The guide box of a vertical ram stands on a floor plate that overhangs its support. This part stiffens the box's right side and ties it to the floor. Datum: ram axis for y, rearward; box mid-height for z (mm).

- Side wall inside, from y = -73 to 98: M8 threads at y = ±52, z = -100, 0, 100; 6 mm dowels at (90, 12), (90, 82).
- Front plate, against y = -73: M5 screws at z = ±36, ±107.
- Floor at z = -140: M6 screws from below at y = -40, 40, 120, 200, 290; a 6 mm dowel at y = 80. The floor's support starts at y = 169.5.
- The floor's counterbores start 17.5 outside the wall's outer face.
- Box top: z = 140.
- Load: half of 3,420 N, down at y = 0, if the ram jams.
- Fitters reach the sensors behind the ram from this side.
- Yearly need: 200.

Half the load is 1,710 N, acting 169.5 mm ahead of the support: 290 N m. A plate 280 mm high carries that at under 10 MPa, even through its window, so screws decide the thickness. At 12 mm, an M6 thread in the lower edge keeps 3 mm of metal on each side, and the M8 heads sink 8.5 mm with 3.5 mm left under them. It also leaves 5.5 mm to the floor's counterbores.

The part is milled from 6061-T6 plate. It runs back to y = 325, so two floor screws sit over the support. The rear corner is cut off from (325, -25) to (198, 140), where little load passes.

A 120 mm round window at y = 173 gives access to the sensors and saves 0.37 kg. Its edges are chamfered 1 mm for hands. Two dowels set the gusset to the wall and one to the floor.

The part in build123d (millimetres):

```python
"""Right gusset, lying on the face that meets the side wall: x here is the brief's y, y is its z, and z runs outward from the wall."""

from build123d import *

PITCH = {3: 0.5, 4: 0.7, 5: 0.8, 6: 1, 8: 1.25, 10: 1.5, 12: 1, 16: 2, 20: 1.5}  # M12 and M20 are the fine threads of sensors and sockets
TAP_DRILL = {3: 2.5, 4: 3.3, 5: 4.2, 6: 5, 8: 6.8, 12: 11, 16: 14, 20: 18.5}
CLEARANCE = {3: 3.4, 4: 4.5, 5: 5.5, 6: 6.6, 8: 9, 10: 11, 16: 17}
COUNTERBORE = {5: 9.5, 6: 11, 8: 14}
SINK = {5: 8.5, 6: 7, 8: 8.5}  # depth of the counterbores
RUN_OUT = 3  # pitches of drilled hole under a blind thread
DOWEL, DOWEL_IN, DOWEL_SPARE = 6, 10, 1.5  # ISO 8735; how far it enters the second piece; room under it
DOWEL_SEAT = 5.99
GUIDE_H = 28
RAM = 90
BOX_H = 280
GUSSET_T = 12
BOX_IN = RAM / 2 + GUIDE_H
GUSSET_EDGE_Z = (-107, -36, 36, 107)
GUSSET_TOP, GUSSET_REAR, GUSSET_HEEL = 198, 325, 115
GUSSET_WINDOW, GUSSET_WINDOW_D, WINDOW_CHAMFER = (173, 0), 120, 1
GUSSET_SCREWS = [(y, z) for y in (-52, 52) for z in (-100, 0, 100)]
GUSSET_DOWELS = [(90, 12), (90, 82)]
GUSSET_FEET, GUSSET_FOOT_DOWEL = (-40, 40, 120, 200, 290), 80


def tapped(m, depth=None, drilled=None):
    """A metric thread, right through or so deep over its tap drill."""
    Hole(m / 2, depth)
    if depth:
        Hole(TAP_DRILL[m] / 2, drilled or depth + RUN_OUT * PITCH[m])


def counterbored(m, depth=None):
    CounterBoreHole(CLEARANCE[m] / 2, COUNTERBORE[m] / 2, depth or SINK[m])


def dowel_hole(blind=False):
    if blind:
        Hole(DOWEL_SEAT / 2, DOWEL_IN + DOWEL_SPARE)
    else:
        Hole(DOWEL / 2)


def on(plane, points):
    """Places on a plane, with z out of it."""
    return [plane.location * Location((*p, 0)[:3]) for p in points]


def top(z):
    return Plane.XY.offset(z)


def edge(points, way):
    """Places on a piece's edge, looking that way."""
    return [Plane(p, z_dir=way).location for p in points]


FOOT_THREAD = 15
GUSSET_THREAD = 12
GUSSET_OUTLINE = [(-BOX_IN, -BOX_H / 2), (GUSSET_REAR, -BOX_H / 2), (GUSSET_REAR, GUSSET_HEEL - BOX_H / 2), (GUSSET_TOP, BOX_H / 2), (-BOX_IN, BOX_H / 2)]

with BuildPart() as gusset:
    with BuildSketch():
        Polygon(*GUSSET_OUTLINE, align=None)
        with Locations(GUSSET_WINDOW):
            Circle(GUSSET_WINDOW_D / 2, mode=Mode.SUBTRACT)
    extrude(amount=GUSSET_T)
    chamfer(gusset.edges().filter_by(GeomType.CIRCLE), WINDOW_CHAMFER)
    with Locations(*on(top(GUSSET_T), GUSSET_SCREWS)):
        counterbored(8)
    with Locations(*on(top(GUSSET_T), GUSSET_DOWELS)):
        dowel_hole()
    with Locations(*edge([(-BOX_IN, z, GUSSET_T / 2) for z in GUSSET_EDGE_Z], (-1, 0, 0))):
        tapped(5, GUSSET_THREAD)
    with Locations(*edge([(y, -BOX_H / 2, GUSSET_T / 2) for y in GUSSET_FEET], (0, -1, 0))):
        tapped(6, FOOT_THREAD)
    with Locations(*edge([(GUSSET_FOOT_DOWEL, -BOX_H / 2, GUSSET_T / 2)], (0, -1, 0))):
        dowel_hole(blind=True)

result = gusset.part
```
